Two upright plates carry a robot tool's table below a round disc. Pushed sideways, they would sway like a parallelogram; this part prevents that.

Datum: centre of the robot's flange face; Z square to the table.
- The uprights are 10 mm thick, 128 mm deep, and stand from 72 to 82 mm on each side of the centre. Their back edges lie in one plane, 58 mm behind the datum.
- The table's top is 230 mm below the datum and reaches 74 mm back.
- The disc's underside slopes. It is 32 mm below the datum at the uprights' back edges and falls 13° further back.
- Side load at the platen: 1,619 N. The arm must repeat within ±0.5 mm.
- One per tool, 300 tools a year.

Without a brace, the two uprights bend across their 10 mm thickness. Over about 212 mm the table would move 1,619 x 212³ / (24 x 210,000 x 10,667) = 0.29 mm, more than half of what the arm is allowed.

A flat plate across the back turns that bending into shear. At 6 mm thick and 176 mm wide it sees 1,619 / (6 x 176) = 1.5 MPa, so thin sheet is enough. I laser-cut it from S235.

The width passes each upright's outer face by 6 mm, which makes a corner for a fillet weld. It stands on the table and ends 35 mm below the datum, just under the sloping disc, so that it can't hold the disc off the uprights. It is painted after welding.

The part in CadQuery (millimetres):

```python
"""Tool web."""

import cadquery as cq

POST_IN = 72
TABLE_Z = -230

TOOL_SIDE_X, TOOL_WEB_T, TOOL_WEB_TOP = (-70, 58), 6, -35

result = (
    cq.Workplane("YZ", origin=(TOOL_SIDE_X[1], 0, (TABLE_Z + TOOL_WEB_TOP) / 2))
    .rect(2 * (POST_IN + 16), TOOL_WEB_TOP - TABLE_Z)
    .extrude(TOOL_WEB_T)
    .edges("|X")
    .fillet(2)
)
```
